A balance spring on a mower pulls with up to 1 kN on a 5 mm link plate, which must stand 94.5 mm behind the face of a flat steel post so that the spring runs clear. One M12 bolt, drawn to about 40 kN, passes through the post, the 94.5 mm gap and the link; the spring pulls square to it, outdoors and with every roll of the mower. What fills the gap is wanted 60 times a year.

The pull acts about 97 mm from the post, which makes a moment of 97 Nm. An M12 bolt alone would see over 900 MPa, so the piece in the gap has to carry the bending and leave the bolt only its tension.

A turned tube in S235 does that. It is 25 mm outside and 13 mm inside, with a section modulus of 1,420 mm³, so the bending stress is about 68 MPa. With 40 kN of clamping, its end faces open only at about 160 Nm, so the joint stays shut under the pull.

The 13 mm bore passes the bolt with 0.5 mm of play all round. The length is the full 94.5 mm, and both ends are faced square in the lathe, since a slanted face would bend the bolt as it is drawn. Both ends have 0.5 mm chamfers, and the tube is zinc plated.

The model, in build123d:

```python
"""Spring spacer."""

from build123d import *

POST_T = 10
SPRING_Y = 157
LINK_T = 5
BEAM_W = 100
BEAM_FACE = BEAM_W / 2


def spun(profile):
    """A solid of revolution about z; a point (r, z, c) is a corner chamfered by c."""
    points = []
    for k, (r, z, *c) in enumerate(profile):
        here = Vector(r, 0, z)
        ends = [Vector(q[0], 0, q[1]) for q in (profile[k - 1], profile[(k + 1) % len(profile)])]
        points += [here + (end - here).normalized() * c[0] for end in ends] if c else [here]
    return Solid.revolve(Face(Wire.make_polygon(points)), 360, Axis.Z)


bore = 13
outer = 25
length = SPRING_Y - LINK_T / 2 - BEAM_FACE - POST_T
edge = 0.5

with BuildPart() as p:
    add(spun([(r, z, edge) if edge else (r, z) for r, z in ((bore / 2, 0), (outer / 2, 0), (outer / 2, length), (bore / 2, length))]))

result = p.part
```
